- Connects a high-vacuum gate valve to a chamber or pump, and gives the gate the face it seals on.
- Datum: the outer sealing face and the bore's axis; depths run into the valve.
- Outside: CF160 with a 2 mm copper gasket. Recess 171.4 mm, knife tip on 166.1 mm and 0.65 mm deep, 20 M8 threads on 181 mm. Users must be able to leak test the joint with helium.
- Clear bore at least 152 mm.
- The case wall lies from 19.5 to 22.5 mm deep and has a 170.1 mm hole.
- The shut gate, 168 mm across, stands at 23.05 mm. Its O-ring, 156 × 3.5 mm, projects 0.9 mm when free.
- Wheels roll on the wall's inner surface on both sides of the bore, their inner faces 168.4 mm apart.
- Air behind the gate presses it on with 2.0 kN.
- 1e-9 mbar, 150 °C bake, 400 a year.

Two sealing faces and a weld have to share one ring, so it is turned from 304, which is harder than the copper gasket and welds to a stainless case.

- **Seat.** The inner end is a flat ring from the 152.4 mm bore out to 166 mm. The O-ring covers 156 to 163 mm, so it has at least 1.5 mm of face on either side.
- **0.5 mm proud.** The weld at 170 mm lies only 1 mm outside the gate's rim. The raised seat keeps the gate off the bead. At 166 mm it also passes between the wheels. The wheels themselves overlap the 170 mm weld by 0.8 mm on each side of the bore, so the bead must be dressed flush with the wall where they cross it.
- **Spigot.** It is 170 mm across and 3 mm long, so it ends flush with the wall's inside, where it can be welded from the vacuum side and leaves no crevice there.
- **Threads.** The holes are 16 mm deep in a 19.5 mm flange, which leaves 3.5 mm of metal in front of the case.
- **Leak test.** Two grooves, 1.5 mm wide and 1 mm deep, lead helium from the rim to the gasket.

The part in OpenSCAD (millimetres):

```openscad
// Seat flange.

$fn = 96;
FN_LARGE = 360;  // for the large diameters
eps = 0.01;

BORE = 152.4;
CF_D = 203;
CF_EDGE = 0.8;
FACE_TO_FACE = 76;
CF_RECESS = 171.4;
CF_KNIFE = 166.1;
CF_FOOT = 165.7;
CF_TIP = 0.65;
CF_FLOOR = 1.2;
CF_FLANK = 20;
CF_ROOT = CF_TIP + (CF_RECESS - CF_KNIFE) / 2 * tan(CF_FLANK);
CF_ROOT_R = 0.5;  // nose radius of the tool that turns the flank
CF_CIRCLE = 181;
CF_HOLES = 20;
CF_TAP = 8;
CF_SINK = 8.6;
CF_DRILLED = 16;
LEAK_W = 1.5;
LEAK_DEEP = 1;
SPIGOT_D = 170;
SEAT_D = 166;
SEAT_PROUD = 0.5;
CASE_T = 37;
WALL = 3;
CF_T = (FACE_TO_FACE - CASE_T) / 2;

module rod(d, start, end) {
    translate([0, 0, min(start, end)])
        cylinder(d = d, h = abs(end - start), $fn = FN_LARGE);
}

// gasket recess and knife edge
module recess() {
    root_x = CF_RECESS / 2 - CF_ROOT_R;
    root_z = -CF_ROOT + CF_ROOT_R * (tan(CF_FLANK) + 1 / cos(CF_FLANK));
    sweep = 90 + CF_FLANK;
    steps = 24;

    rotate_extrude($fn = FN_LARGE)
        polygon(concat(
            [
                [0, eps],
                [0, -CF_FLOOR],
                [CF_FOOT / 2, -CF_FLOOR],
                [CF_KNIFE / 2, -CF_TIP]
            ],
            [for (i = [0 : steps])
                let (a = -sweep + sweep * i / steps)
                [root_x + CF_ROOT_R * cos(a), root_z + CF_ROOT_R * sin(a)]],
            [[CF_RECESS / 2, eps]]
        ));
}

// leak-test grooves
module leak_grooves() {
    translate([0, 0, -LEAK_DEEP])
        linear_extrude(LEAK_DEEP + eps)
            for (a = [0, 180])
                rotate(a)
                    hull()
                        for (x = [CF_RECESS / 2, CF_D - CF_RECESS / 2])
                            translate([x, 0])
                                circle(d = LEAK_W);
}

module port_hole() {
    sink = (CF_SINK - CF_TAP) / 2;
    translate([0, 0, -CF_DRILLED])
        cylinder(d = CF_TAP, h = CF_DRILLED + eps);
    translate([0, 0, -sink])
        cylinder(d1 = CF_TAP, d2 = CF_SINK + 2 * eps, h = sink + eps);
}

difference() {
    union() {
        hull() {
            rod(CF_D, -CF_T + CF_EDGE, -CF_EDGE);
            rod(CF_D - 2 * CF_EDGE, -CF_T, 0);
        }
        rod(SPIGOT_D, -CF_T - WALL, -CF_T + eps);
        rod(SEAT_D, -CF_T - WALL - SEAT_PROUD, -CF_T + eps);
    }
    rod(BORE, -CF_T - WALL - SEAT_PROUD - 1, 1);
    recess();
    leak_grooves();
    for (i = [0 : CF_HOLES - 1])
        rotate(360 * (i + 0.5) / CF_HOLES)
            translate([CF_CIRCLE / 2, 0, 0])
                port_hole();
}
```
